- The removable half of a round robot's lower skirt. A technician takes it off, with the robot standing, to reach the battery. Heights are from the floor, radii from the robot's axis; y runs toward this side.
- It meets a fixed half skirt at y = 0 and continues its outside: radius 229 at height 45, 244.5 at 115, 250 at 196.
- A base plate of 214 radius has its top at 45. On it stand two studs at x = ±178, y = 103, with 7 mm necks 6 mm high under 12 mm washers.
- One M4 thread faces outward at y = 229.5, height 72.
- A sonar looks out at height 146 through a 12 mm face.
- Tyres turn inside, out to x = ±211.
- Kicks, mops, cleaning agents. 3,000 a year.

With the robot standing, nobody can get at screws underneath, so the skirt has to come off level. Two forks on its floor slide under the studs' washers. They are 5.7 mm thick in the 6 mm necks, with 7.6 mm slots and flared mouths that find the studs unseen. One level M4 screw then holds everything. Its head sits in a well 8.8 mm wide, against a flat seat moulded inside the curved wall.

ABS suits a kicked and mopped panel, and this volume carries a mould. The wall is 3 mm. The skirt widens upward all the way, so it is drawn upright; one slide forms the screw's well, the sonar's 12.8 mm port and two shallow blind slots in the outside.

The floor is a narrow ledge round the base plate, cut back further beside the tyres. Three tongues, 15 mm wide, reach in over the plate: the outer two carry the forks, and the middle one only rests there. A 0.15 mm setback at y = 0 gives this half its share of the seam.

CAD program (build123d, mm):

```python
"""Door skirt. Its two slots are blind; a sonar looks through the upper round port, and the lower is the screw's well.

z = 0 is the floor and the z axis is the robot's. The skirt lies toward -y here, so the brief's y = 103 is y = -103."""

import functools
import math
from build123d import *

WALL = 3
SEAM = 0.3  # gap between two shells
DRAFT = math.tan(math.radians(1))
SKIRT_FOOT_R, SKIRT_Z, SKIRT_BELLY = 229, 45, (244.5, 115)
BASE_R = 250
RING_Z = 196
CONTACT_W, CONTACT_T, CONTACT_Z = 30, 6, (93, 116)
RANGE_PORT, BEACON_PORT = (12, 146), (8, 72)  # diameter, height
CHASSIS_R = 214
SKIRT_SCREWS = [(-178, -103), (0, -202), (178, -103)]
SKIRT_STUDS, SKIRT_PAD_Y = SKIRT_SCREWS[::2], -229.5  # the door skirt slides under two studs, and one level screw in its lowest port holds it
WHEEL_WELL = (166, 90)  # from x outward, half length
CLEAR = {3: 3.4, 4: 4.5, 5: 5.5, 6: 6.6}
FAR = 400  # beyond every shell
ROLLER_SLEEVE = (7, 6)


def outline(*points):
    """A face through (u, v) corners. (u, v, r) rounds that corner; [u, v] is a point on an arc between its neighbours."""
    path = []
    for k, p in enumerate(points):
        here = Vector(*p[:2])
        if len(p) == 2:
            path.append((here, isinstance(p, list)))
            continue
        a, b = [(Vector(*q[:2]) - here).normalized() for q in (points[k - 1], points[(k + 1) % len(points)])]
        half = math.radians(a.get_angle(b)) / 2
        leg, rise = p[2] / math.tan(half), p[2] / math.sin(half) - p[2]
        path += [(here + a * leg, False), (here + (a + b).normalized() * rise, True), (here + b * leg, False)]
    edges = []
    for k, (p, on_arc) in enumerate(path):
        (q, arc), (r, _) = path[(k + 1) % len(path)], path[(k + 2) % len(path)]
        if not on_arc:
            edges.append(Edge.make_three_point_arc(p, q, r) if arc else Edge.make_line(p, q))
    face = Face(Wire(edges))
    return face if face.normal_at().Z > 0 else -face


def both_sides(*half):
    """The corners of an outline's right half, then those of its left."""
    return [*half, *(type(p)((-p[0], *p[1:])) for p in half[::-1] if p[0])]


def prism(plane, face, start=-FAR, end=FAR):
    with BuildPart() as solid:
        with BuildSketch(plane.offset(start)) as section:
            add(face)
        extrude(section.sketch, amount=end - start, dir=plane.z_dir)
    return solid.part


def turned(*profile, start=0, sweep=360):
    """An (r, z) outline revolved about z, from the bearing start on."""
    with BuildPart() as solid:
        with BuildSketch(Plane.XZ.rotated((0, 0, start - 90))) as section:
            add(outline(*profile))
        revolve(section.sketch, Axis.Z, sweep)
    return solid.part


def slab(x=(-FAR, FAR), y=(-FAR, FAR), z=(-FAR, 3 * FAR)):
    x, y, z = sorted(x), sorted(y), sorted(z)
    return Solid.make_box(x[1] - x[0], y[1] - y[0], z[1] - z[0], Plane((x[0], y[0], z[0])))


def peg(at, way, d, length, taper=0.0):
    """A round bar from at along way; its radius grows by taper for each millimetre."""
    plane = Plane(at, z_dir=way)
    return Solid.make_cone(d / 2, d / 2 + taper * length, length, plane) if taper else Solid.make_cylinder(d / 2, length, plane)


def mound(plane, size, corner, height, slope):
    """A rounded rectangle on the plane that widens by slope degrees over height (negative: below the plane)."""
    grow = abs(height) * math.tan(math.radians(slope))
    with BuildPart() as solid:
        for level, more in ((0, 0), (height, grow)):
            with BuildSketch(plane.offset(level)):
                RectangleRounded(size[0] + 2 * more, size[1] + 2 * more, corner + more)
        loft(ruled=True)
    return solid.part


X, Y, Z = Vector(1, 0, 0), Vector(0, 1, 0), Vector(0, 0, 1)
CUT, KEEP = Mode.SUBTRACT, Mode.INTERSECT


def drum(r):
    return turned((0, 0), (r, 0), (r, 1000), (0, 1000), start=180)


@functools.cache
def skirt_form(inset):
    return turned((0, SKIRT_Z + inset), (SKIRT_FOOT_R - 0.7 * inset, SKIRT_Z + inset), [SKIRT_BELLY[0] - inset, SKIRT_BELLY[1]],
                  (BASE_R - inset - 0.2, RING_Z - 16), (BASE_R - inset, RING_Z), (0, RING_Z), start=180)


def skirt_ports():
    """Two slots and two round ports on the middle line, widening outward."""
    y = -SKIRT_FOOT_R
    slots = [mound(Plane((0, y, z), X, -Y), (CONTACT_W + 1, CONTACT_T + 1), 1, 30, 1) for z in CONTACT_Z]
    return slots + [peg((0, y, z), -Y, d + 0.8, 30, DRAFT) for d, z in (RANGE_PORT, BEACON_PORT)]


def skirt_floor_opening():
    with BuildPart() as opening:
        add(peg((0, 0, SKIRT_Z - 1), Z, 2 * CHASSIS_R + 2, WALL + 2))
        for x, y in SKIRT_SCREWS:
            with Locations(Location((x, y, SKIRT_Z), math.degrees(math.atan2(y, x))) * Pos(10, 0)):
                Box(33, 15, 20, mode=CUT)
        add(slab((-222, 222), (-WHEEL_WELL[1], 0), (SKIRT_Z - 1, SKIRT_Z + WALL + 1)) & drum(SKIRT_FOOT_R - 3))
    return opening.part


def skirt(*port_depths):
    with BuildPart() as half:
        add(skirt_form(0))
        add(skirt_form(WALL), mode=CUT)
        add(slab(y=(-FAR, -SEAM / 2)), mode=KEEP)
        add(skirt_floor_opening(), mode=CUT)
        add([port - skirt_form(depth) for port, depth in zip(skirt_ports(), port_depths)], mode=CUT)
    return half.part


def skirt_screw_well():
    d, z = BEACON_PORT
    return [peg((0, SKIRT_PAD_Y - WALL, z), -Y, d + 0.8, 10, DRAFT), peg((0, SKIRT_PAD_Y + 0.1, z), -Y, CLEAR[4], 10)]


z, slot = BEACON_PORT[1], ROLLER_SLEEVE[0] / 2 + SEAM
with BuildPart() as half:
    add(skirt(1, 1, WALL + 1))
    add(mound(Plane((0, SKIRT_PAD_Y - 5.1, z + 6.5)), (13, 10), 2, -22, 0.6) & skirt_form(WALL / 2))  # seat of the screw
    add(skirt_screw_well(), mode=CUT)
    for x, y in SKIRT_STUDS:  # forks with flared mouths
        add(peg((x, y, SKIRT_Z), Z, 14, ROLLER_SLEEVE[1] - SEAM, -DRAFT))
        add(mound(Plane((x, y + 10, SKIRT_Z - 0.5)), (2 * slot, 22 + 2 * slot), slot - 0.5, 8, 1), mode=CUT)
        add(prism(Plane.XY, outline(*both_sides((slot - 0.5, 2), (slot + 4, 12)))).moved(Pos(x, y)), mode=CUT)

result = half.part
```
